In a small desk stapler this part folds the staple's legs inward against the back of the paper. Take the centre of its upper face as datum. The legs come down on the cross line with their outer faces 4.7 mm either side, and may wander 0.6 mm sideways; 3.5 to 4.3 mm of leg comes through the paper, and friction may reach 0.3. The part sits flush in a flat plastic deck, 3.0 mm thick and open below, on an area of 8 × 16 mm. Ribs under the deck, with their root fillets, leave it free from 2.2 mm ahead of the cross line to 2.4 mm behind. The hand's full 150 N can arrive here, and the part must stay put for the life of the stapler. The yearly need is 200,000.

Hard wire scrapes this face at every stroke, yet the part must also be fastened into plastic. I blank it from 0.6 mm DC01 strip, form it in one die, case-harden the face and nickel it. The two 2.4 mm tabs stay soft and fold under the deck between the ribs.

Each groove has two ramps. Friction of 0.3 holds a leg on slopes up to 17°, so the outer ramp falls at 25° and turns the leg inward. The inner ramp rises at 17° and lifts it against the paper. A knee of R1.5 joins them at a depth of 0.75 mm.

The outer lip lies 5.4 mm from centre, 0.7 mm outside the leg, so the 0.6 mm of wander stays inside the groove. Reliefs beside the tabs keep their bends clear of the plate's edge.

CAD program (CadQuery, mm):

```python
"""Anvil. The tabs are folded under the deck after fitting."""

from math import cos, pi, radians, sin, tan
import cadquery as cq

DECK_H = 7.2
DECK_UNDER = 4.2
ANVIL_L, ANVIL_W, TAB_W, TAB_RELIEF = 7, 14, 2.4, 0.7
GROOVE_Y, GROOVE_R = 3.6, 1.3
GROOVE_DEEP, GROOVE_FALL, GROOVE_RISE, GROOVE_RAMP_L, GROOVE_KNEE = 0.85, 25, 17, 3.1, 1.5  # two ramps meet at that depth, rounded by the knee
ANVIL_T, ANVIL_BEND, TAB_FOLD = 0.6, 0.5, 1.2
TAB_Y = ANVIL_W / 2 - ANVIL_T - ANVIL_BEND


def grooves(grown=0):
    """The two clinching grooves, below the anvil's face. The outer ramp turns a leg in wherever it lands; the inner one lifts it against the paper."""
    rise, fall = radians(GROOVE_RISE), radians(GROOVE_FALL)
    knee = GROOVE_KNEE * tan((rise + fall) / 2)  # from the corner to where the knee begins

    def inner(d):
        return (GROOVE_Y - d * cos(rise), -GROOVE_DEEP + d * sin(rise))

    def outer(d):
        return (GROOVE_Y + d * cos(fall), -GROOVE_DEEP + d * sin(fall))

    floor = (
        cq.Workplane("YZ")
        .moveTo(*inner(GROOVE_RAMP_L))
        .lineTo(*inner(knee))
        .tangentArcPoint(outer(knee), relative=False)
        .lineTo(*outer(GROOVE_RAMP_L))
    )
    section = cq.Plane(origin=(0, *inner(GROOVE_RAMP_L)), xDir=(-1, 0, 0), normal=(0, cos(rise), -sin(rise)))
    radius = GROOVE_R + grown
    above = cq.Workplane(origin=(0, 0, -grown / 2)).box(20, 20, 5, centered=(True, True, False))
    return (
        cq.Workplane(section)
        .moveTo(-radius, GROOVE_R)
        .threePointArc((0, -grown), (radius, GROOVE_R))
        .close()
        .sweep(floor)
        .cut(above)
        .mirror("XZ", union=True)
    )


folded = True

mid, r = ANVIL_T / 2, ANVIL_BEND + ANVIL_T / 2
y, low = ANVIL_W / 2 - mid, DECK_UNDER - DECK_H - mid

plate = (
    cq.Workplane(origin=(0, 0, -ANVIL_T))
    .box(ANVIL_L, ANVIL_W, ANVIL_T, centered=(True, True, False))
    .edges("|Z")
    .fillet(0.4)
)
reliefs = (
    cq.Workplane()
    .pushPoints([(0, ANVIL_W / 2), (0, -ANVIL_W / 2)])
    .box(TAB_W + 2 * TAB_RELIEF, ANVIL_W - 2 * TAB_Y + 0.6, 4 * ANVIL_T)
    .edges("|Z")
    .fillet(0.3)
)

tab_path = (
    cq.Workplane("YZ")
    .moveTo(TAB_Y - 0.5, -mid)
    .lineTo(y - r, -mid)
    .tangentArcPoint((y, -mid - r), relative=False)
)
if folded:
    tab_path = (
        tab_path.lineTo(y, low + r)
        .tangentArcPoint((y - r, low), relative=False)
        .lineTo(y - r - TAB_FOLD, low)
    )
else:
    tab_path = tab_path.lineTo(y, low + r - pi / 2 * r - TAB_FOLD)
tabs = (
    cq.Workplane("XZ", origin=(0, TAB_Y - 0.5, -mid))
    .rect(TAB_W, ANVIL_T)
    .sweep(tab_path)
    .mirror("XZ", union=True)
)

anvil = plate.cut(reliefs).union(tabs).union(grooves(ANVIL_T)).cut(grooves())

result = anvil
```
